- Gives a wafer chuck its fine angle: locked to the chuck's spindle, it is swung at least ±4° by a micrometer with 10 mm of travel. Free, it lets the spindle turn inside it.
- Origin: the chuck's axis, at the shoulder the arm rests on; the arm points to the front.
- Inside: a fixed neck 39.9 across up to 3, then the spindle's drum, 39.94 across, from 4 to 13.
- Above: a disc of 145 diameter, underside at 13.
- Locking: an M5 × 50 thumb screw at height 8.5, worked from beyond the disc's rim, pushes a loose shoe 9.92 wide with about 500 N.
- The micrometer's spindle crosses at radius 62, height -12, and pushes an 8 mm hardened pin. The fork holding it reaches up to -5.
- A return spring of up to 8 N hooks on a 2 mm pin at x -8, 48 ahead of the axis.
- 60 a year.

The lever length decides the angle. With the pin at radius 62, 5 mm either way gives asin(5 / 62) = 4.6°, a little more than the 4° asked.

I mill the arm from 6061 flat bar and bore its ring to 40. The drum turns in this bore, so the arm is hard anodised, 25 µm thick. Half of the coat grows outward and takes 0.025 off a hole's diameter: the bore ends at 39.975 and still clears the drum by 0.035. Both pin holes and the M5 thread are plugged in the bath; coated, the 7.98 hole would hold the 8 mm pin 0.05 to 0.06 tight and strain the aluminium, and the thumb screw could jam. The ring is 54 outside and 12.8 high, which leaves 0.2 under the disc.

A pocket 10 wide opens into the bore and keeps the shoe from turning with its screw. Its 4 mm floor carries the shoe level with the drum. Behind it 12 mm of M5 thread takes the thumb screw.

From radius 38 outward the arm is only 5 thick. The long screw then passes 1 mm above it and its head stands clear of the disc. The arm is 22 wide and ends at 70. The 8 mm pin is pressed into a 7.98 hole and hangs down to the micrometer.

CAD program (OpenSCAD, mm):

```openscad
// Theta arm.

$fn = 96;

GUIDE_H = 13;
FOOT_H = 10;
FLOOR_T = 8;
FLOOR_Z = FOOT_H + FLOOR_T;
X_CARRIAGE_T = 6;
Y_CARRIAGE_T = 8;
BEAM_H = 22;
X_CARRIAGE_Z = FLOOR_Z + GUIDE_H;
BEAM_Z = X_CARRIAGE_Z + X_CARRIAGE_T;
Y_CARRIAGE_Z = BEAM_Z + BEAM_H + GUIDE_H;
STAGE_Z = Y_CARRIAGE_Z + Y_CARRIAGE_T;
ROTARY_H = 47;
ROTARY_NECK = 44;
LEVEL_GAP = 1;
SPINDLE_COLLAR_T = 1;
DRUM_D = 40;
DRUM_H = 9;
POST_Z = STAGE_Z + LEVEL_GAP;
SPINDLE_Z = POST_Z + ROTARY_H + SPINDLE_COLLAR_T;  // underside of its drum
CARRIER_Z = SPINDLE_Z + DRUM_H;
THETA_RING_D = 54;
THETA_RING_H = CARRIER_Z - POST_Z - ROTARY_NECK - 0.2;
THETA_BOSS = 38;
THETA_ARM_W = 22;
THETA_ARM_T = 5;
THETA_REACH = 70;
THETA_R = 62;
THETA_PIN = 8;
THETA_PIN_SEAT = THETA_PIN - 0.02;
SHOE_W = 10;
SHOE_BACK = 25.5;
SHOE_POCKET = 26;
SHOE_FLOOR = 4;
SHOE_R = 3;
LOCK_RISE = 8.5;
THETA_SPRING_X = -8;  // its pin in the arm
THETA_SPRING_Y = -48;
SPRING_PIN = 2;
ARM_FILLET = 6;
EPS = 0.01;

// A hole down from the origin, open at both ends.
module drilled(d, depth) {
    translate([0, 0, -depth - EPS])
        cylinder(d = d, h = depth + 2 * EPS);
}

// A rounded rectangle that reaches from the x axis towards -y.
module shoe_outline(width, back, r) {
    translate([-width / 2, -back])
        offset(r = r) offset(delta = -r)
            square([width, back]);
}

module arm_outline() {
    difference() {
        // fillets where the arm meets the ring
        offset(r = -ARM_FILLET) offset(delta = ARM_FILLET)
            union() {
                circle(d = THETA_RING_D);
                shoe_outline(THETA_ARM_W, THETA_REACH, ARM_FILLET);
            }
        circle(d = DRUM_D);
    }
}

module arm() {
    difference() {
        linear_extrude(THETA_RING_H)
            arm_outline();

        // thin end of the arm, beyond the boss
        translate([-THETA_ARM_W, -THETA_REACH - EPS, THETA_ARM_T])
            cube([2 * THETA_ARM_W, THETA_REACH - THETA_BOSS + EPS, THETA_RING_H]);

        // keeps the shoe from turning with its screw
        translate([0, 0, SHOE_FLOOR])
            linear_extrude(THETA_RING_H)
                shoe_outline(SHOE_W, SHOE_POCKET, SHOE_R);

        // lock screw
        translate([0, -THETA_BOSS, LOCK_RISE])
            rotate([90, 0, 0])
                drilled(5, THETA_BOSS - SHOE_BACK);

        translate([0, -THETA_R, THETA_ARM_T])
            drilled(THETA_PIN_SEAT, THETA_ARM_T);

        translate([THETA_SPRING_X, THETA_SPRING_Y, THETA_ARM_T])
            drilled(SPRING_PIN, THETA_ARM_T);
    }
}

arm();
```
